Design the driving gear for a rotating mirror mast on an indoor robot vehicle. It meshes with an acetal gear of 90 teeth, module 1.5, pressure angle 20°, 8 mm wide, on a centre distance of 90 mm, and turns at 180 rpm; the mast takes 0.7 N m at most. The motor's upright shaft is 5 mm across with a flat 0.5 mm deep along its top 15 mm. Its end lies 5 mm above the big gear's underside. A flag on the big gear sweeps past out to 78 mm from the mast's axis, with its top 4 mm below that underside and its bottom 5 mm below. The case lid is 16 mm below the same underside. One is needed a year.

The centre distance leaves 45 mm of pitch diameter for this gear: 30 teeth and a ratio of 3:1. The tooth force is 0.7 / 0.0675 = 10 N, so acetal carries it, about 2.4 MPa at the tooth's root, and runs quietly against the other gear. It is turned from rod and hobbed, with each tooth thinned by 0.15 mm for play.

The bore is blind and 15 mm deep. When it seats on the shaft's end, the teeth stand level with the big gear, and nobody has to measure the height.

The hub hangs below the teeth, 10 mm long, and stays 6 mm clear of the lid. The flag passes beside it, so it can be no more than 24 mm across. At 20 mm it leaves a gap of 2 mm, and the M3 set screw that bears on the flat still has 7.5 mm of thread in the plastic.

CAD program (CadQuery, mm):

```python
"""Scanner pinion, as it stands on the motor. The hub's lower end lies on z = 0, and the big gear's underside is level with z = 10."""

import math
import cadquery as cq

EDGE = 0.5  # lead-in chamfer
NEMA17 = dict(shaft=5, out=24)


def polar(radius, degrees, middle=(0, 0)):
    return middle[0] + radius * math.cos(math.radians(degrees)), middle[1] + radius * math.sin(math.radians(degrees))


SCANNER_PLATE = 3
SCANNER_Z1 = 231
SCAN_MODULE = 1.5
SCAN_PINION_TEETH = 30
SCAN_BACKLASH = 0.15
SCAN_GEAR_W = 8
SCAN_GEAR_Z = 247
SCAN_HUB_D, SCAN_HUB_L, SCAN_SCREW = 20, 10, 3
SCAN_PINION_Z = SCAN_GEAR_Z - SCAN_HUB_L
SCAN_BORE_L = SCANNER_Z1 - SCANNER_PLATE + NEMA17["out"] - SCAN_PINION_Z  # the pinion's blind bore seats on the shaft's end, level with the gear


def toothed(module, teeth, backlash, z=0):
    """The outline of an involute spur gear of 20 degrees, with a tooth on +x."""
    pitch, pressure = module * teeth / 2, math.radians(20)
    base, tip, root = pitch * math.cos(pressure), pitch + module, pitch - 1.25 * module
    involute = lambda a: math.tan(a) - a
    half = lambda r: math.degrees((math.pi * module / 2 - backlash) / (2 * pitch) + involute(pressure) - involute(math.acos(min(base / r, 1))))
    low, step = root + 0.3 * module, 360 / teeth
    foot = half(low) + math.degrees(0.25 * module / root)
    outline = cq.Workplane("XY", origin=(0, 0, z)).moveTo(*polar(root, -foot))
    for k in range(teeth):
        middle = k * step
        if k:
            outline = outline.lineTo(*polar(root, middle - foot))
        outline = (
            outline.lineTo(*polar(low, middle - half(low)))
            .threePointArc(polar(pitch, middle - half(pitch)), polar(tip, middle - half(tip)))
            .threePointArc(polar(tip, middle), polar(tip, middle + half(tip)))
            .threePointArc(polar(pitch, middle + half(pitch)), polar(low, middle + half(low)))
            .lineTo(*polar(root, middle + foot))
        )
    return outline.close()


module = SCAN_MODULE
teeth = SCAN_PINION_TEETH
backlash = SCAN_BACKLASH
width = SCAN_GEAR_W
hub = SCAN_HUB_D
hub_length = SCAN_HUB_L
bore = NEMA17["shaft"]
screw = SCAN_SCREW
deep = SCAN_BORE_L

wheel = (
    cq.Workplane("XY")
    .circle(hub / 2)
    .circle(bore / 2)
    .extrude(hub_length)
    .faces("<Z")
    .edges()
    .chamfer(EDGE)
)
wheel = wheel.union(toothed(module, teeth, backlash, hub_length).extrude(width))
wheel = wheel.cut(cq.Workplane("XY").circle(bore / 2).extrude(deep))
wheel = wheel.cut(cq.Workplane("XZ", origin=(0, 0, hub_length / 2)).circle(screw / 2).extrude(-hub))

result = wheel
```
